- Closes the leading edge near the tip of a drone's left wing, where a thin upper and a thin lower skin meet in a flat seam.
- Datum: x outward from the aircraft's centre, z up from the seam. The leading edge is swept back by 25°.
- The space runs from x = 803, where another strip ends, to a rib's face at x = 1,083.
- The skins' inner faces lie at z = 0.17c·u(1 - u)(0.8 - u) ± (0.08 + T·h(u)), where 0.08 is half the seam's glue line. Here u is the share of the chord c, and h the NACA four-digit half-thickness for a thickness of 1. From end to end c falls from 234 to 176 mm and T from 25 to 19 mm, both evenly.
- A foam core and a rib begin 14 mm behind the leading edge.
- The elevon twists the wing by about 1 N m; twigs and cases knock the edge.
- Up to 45 °C in full sun.
- 120 a year.

Two thin skins that only touch at their edges would peel apart at the first knock. This strip gives both a surface to be bonded to. It is an open channel that follows the inside of the nose and laps each skin as far as 14 mm from the leading edge, measured straight, and so ends 1 to 3 mm ahead of the core.

The twist is a small load. The section encloses about 2,300 mm² at the outer end, so even there the shear flow is 1,000 / (2 × 2,300) = 0.22 N/mm, or 0.02 MPa over the lap. Knocks matter more, hence a wall of 1.2 in tough PA12.

Powder printing forms the nose, whose radius falls from about 3 to 2.3 mm, without a tool. As chord and thickness change evenly, the shape is drawn straight between its two end sections. It stays 0.15 inside the skins and 0.15 short of each end for adhesive, and is about 309 mm long along the edge.

The model, in build123d:

```python
"""Left tip nose strip."""

import math
from functools import cache
from build123d import *

PLY = 3
BOND = 0.15  # glue line
ROOT = 240
TIP = 1086
SWEEP = 25
ROOT_NOSE, ROOT_CHORD, TIP_CHORD = -218, 352, 175
ROOT_THICK, TIP_THICK = 37, 19
CAMBER, REFLEX = 0.17, 0.8  # the camber line crosses the chord at this share and turns up
SEAM = 0.08  # half the glue line between an upper and a lower skin; the seam is flat, without washout
NOSE_LAP, NOSE_WALL = 14, 1.2  # both skins are bonded over a strip inside the leading edge
BODY = [(0, -347, 176, 65, 66, 35, 41, 0),
        (35, -341, 175, 60, 56, 33, 35, 0),
        (62, -329, 173, 51, 33, 28, 21, 0),
        (90, -311, 167, 38, 0.3, 18, 0.3, 2),
        (120, -289, 149, 22, 0, 8, 0, 5),
        (160, -259, 139, 7, 0, 2, 0, 3),
        (200, -237, 135, 1, 0, 0, 0, 0),
        (ROOT, ROOT_NOSE, ROOT_NOSE + ROOT_CHORD, 0, 0, 0, 0, 0)]
CREASE_WIDTH = 18


def through(rows, at, level=False):
    """The row at a place between the given ones, on curves that never overshoot; level: they start level."""
    rates = [[(v - u) / (b[0] - a[0]) for u, v in zip(a, b)] for a, b in zip(rows, rows[1:])]
    first = [1] + [0] * len(rows[0]) if level else rates[0]
    slopes = [first, *([2 * p * q / (p + q) if p * q > 0 else 0 for p, q in zip(a, b)] for a, b in zip(rates, rates[1:])), rates[-1]]
    k = max(0, min(len(rows) - 2, sum(r[0] <= at for r in rows) - 1))
    h = rows[k + 1][0] - rows[k][0]
    t = (at - rows[k][0]) / h
    return [(1 + 2 * t) * (1 - t) ** 2 * a + t * (1 - t) ** 2 * h * p + t * t * (3 - 2 * t) * b + t * t * (t - 1) * h * q
            for a, b, p, q in zip(rows[k], rows[k + 1], slopes[k], slopes[k + 1])][1:]


def steps(first, last, count):
    return [first + (last - first) * k / count for k in range(count + 1)]


def wing_nose(x):
    return ROOT_NOSE + (abs(x) - ROOT) * math.tan(math.radians(SWEEP))


@cache
def station(x):
    """Leading edge, trailing edge, thickness and the body's bulges at x."""
    if x < ROOT:
        nose, tail, *bulges = through(BODY, x, level=True)
        return nose, tail, ROOT_THICK, *bulges
    share = (x - ROOT) / (TIP - ROOT)
    return wing_nose(x), wing_nose(x) + ROOT_CHORD + (TIP_CHORD - ROOT_CHORD) * share, ROOT_THICK + (TIP_THICK - ROOT_THICK) * share, 0, 0, 0, 0, 0


def half_thickness(u):
    """NACA four-digit thickness form, at the share u of the chord."""
    return 5 * (0.2969 * math.sqrt(u) - 0.126 * u - 0.3516 * u**2 + 0.2843 * u**3 - 0.1036 * u**4)


def mould_line(x, u, side):
    nose, tail, thick, hump, hump_end, keel, keel_end, crease = station(abs(x))
    y = nose + (tail - nose) * u
    front, rear = (hump, hump_end) if side > 0 else (keel - crease * math.exp(-((y - wing_nose(x)) / CREASE_WIDTH) ** 2), keel_end)
    bulge = math.sqrt(1 - (1 - u) ** 6) * (front + (rear - front) * u**2)
    return y, CAMBER * (tail - nose) * u * (1 - u) * (REFLEX - u) + side * (SEAM + thick * half_thickness(u) + bulge)


def skin_point(x, u, side, out=0.0):
    """A point of the upper (1) or lower (-1) mould line, or that far outside it."""
    y, z = mould_line(x, u, side)
    (y0, z0), (y1, z1) = mould_line(x, max(u - 1e-4, 0), side), mould_line(x, min(u + 1e-4, 1), side)
    (y2, z2), (y3, z3) = mould_line(x - 0.5, u, side), mould_line(x + 0.5, u, side)
    run = math.hypot(y1 - y0, z1 - z0)
    ny, nz = (-side * (z1 - z0) / run, side * (y1 - y0) / run) if u else (-1, 0)
    out *= math.hypot(1, ny * (y3 - y2) + nz * (z3 - z2))
    return x, y + ny * out, z + nz * out


def curve(points):
    return Edge.make_spline([Vector(p) for p in points], parameters=list(range(len(points))))


def band(first, second):
    """The face between two curves."""
    return Face(Wire([curve(first), Edge.make_line(first[-1], second[-1]), curve(second), Edge.make_line(first[0], second[0])]))


def nose_section(x):
    """A wall inside the leading edge, which reaches NOSE_LAP over and under the seam."""
    def shares(side):
        low, high = 0.0, 0.2
        for _ in range(22):
            u = (low + high) / 2
            low, high = (u, high) if math.dist(mould_line(x, u, side), (station(x)[0], 0)) < NOSE_LAP else (low, u)
        return [u * k**2 for k in steps(0.2, 1, 4)]

    def line(out):
        return [*(skin_point(x, u, 1, out) for u in reversed(shares(1))), (*skin_point(x, 0, 1, out)[:2], 0), *(skin_point(x, u, -1, out) for u in shares(-1))]

    return band(line(-BOND), line(-BOND - NOSE_WALL))


def leading_edge(s):
    return Pos(s * ROOT, ROOT_NOSE) * Rot(0, 0, s * SWEEP)


def nose_strip(first, last, count=1):
    """X runs outward along the wing's leading edge; the origin lies on that edge at the wing's root, ROOT from the aircraft's centre."""
    with BuildPart() as strip:
        loft([leading_edge(1).inverse() * nose_section(x) for x in steps(first + BOND, last - BOND, count)])
    return strip.part


TIP_RIB_X = TIP - PLY
STRIP_ENDS = steps(ROOT + PLY, TIP_RIB_X, 3)  # three lengths, to fit the printer

result = nose_strip(*STRIP_ENDS[2:])
```
